- Removable back of a sound chamber, taken off only for assembly and service.
- Datum: centre of the opening it closes.
- Opening: 260 mm wide, running the full 382 mm height of the steel shell. The shell's back is flat out to 148.8 mm each side of centre.
- Two flanges cross the opening, 1.2 mm in from the shell's outer face: the floor's, from 180.2 to 168.2 mm below centre, and the deck's, from 179 to 191 mm above.
- Fixing points: M4 nuts in the shell at ±139 mm across, at heights of 0 and ±159 mm.
- It carries a glued foam lining, 254 × 344 × 10 mm, which passes into the opening between the two flanges. Its middle is 5 mm above the datum.
- It has to hold back noise about as well as the 1.2 mm steel walls beside it.
- The shell is welded, so its nuts may be some tenths of a millimetre out.
- 1,500 a year.

Noise is stopped by weight, so the panel matches its neighbours: 1.2 mm DC01, 9.4 kg/m², powder-coated. It has no folds, because the six screws hold it against the shell and a folded rim would add work for nothing.

At 292 mm wide it laps the opening by 16 mm on each side and stays on the flat of the shell, 2.8 mm short of the rounded corners. At 378 mm high it ends 2 mm inside the shell's top and bottom edges, so it can't foul what stands above.

Along its top and bottom the steel doesn't touch the flanges. Left open, the two slits of 260 × 1.2 mm would be 0.6% of the opening, and that alone would hold the back to about 22 dB, where 1.2 mm steel gives over 30 dB at high pitch. So two strips of soft closed-cell foam, 258 × 8 × 2 mm, are glued across its inner face after coating, with their middles 173 mm below and 184 mm above the datum. They are 0.8 mm thicker than the slits, because they push the sheet outward between screws 278 mm apart: even where it bows by nearly that much, they still touch the flanges. Their ends leave four gaps of 1 × 1.2 mm, 0.005% of the opening, which alone would still allow 43 dB.

The six holes are 5.5 mm for M4 screws. That gives 0.75 mm of play in every direction, enough for a welded shell, and an 8 mm screw head still covers the hole. The corners have a 3 mm radius so that they don't cut hands. The laser cuts the whole part in one pass.

The model, in FreeCAD:

```python
"""Rear panel.

x = 0 is its middle and y is the height above the ground, so the brief's datum is at y = 199.
z = 0 is the outer face; the face at z = SHEET lies against the shell.
Two foam strips, 258 x 8 x 2, are glued across that face at y = 26 and y = 383; they aren't modelled.
"""

import FreeCAD as App
import Part
from FreeCAD import Vector

SHEET = 1.2
FOOT_H = 8
DECK_Z = 390
CLEAR = {3: 3.4, 4: 4.5, 5: 5.5}
REAR_W = 292
REAR_H = 378
REAR_SCREWS = [(x, z) for x in (-139, 139) for z in (40, 199, 358)]

panel = Part.makeBox(REAR_W, REAR_H, SHEET,
                     Vector(-REAR_W / 2, (FOOT_H + DECK_Z) / 2 - REAR_H / 2, 0))
corners = [e for e in panel.Edges
           if abs(e.Vertexes[0].Z - e.Vertexes[-1].Z) > SHEET / 2]
panel = panel.makeFillet(3, corners)

holes = [Part.makeCylinder(CLEAR[5] / 2, SHEET + 2, Vector(x, z, -1))
         for x, z in REAR_SCREWS]

result = panel.cut(holes)
Part.show(result)
```
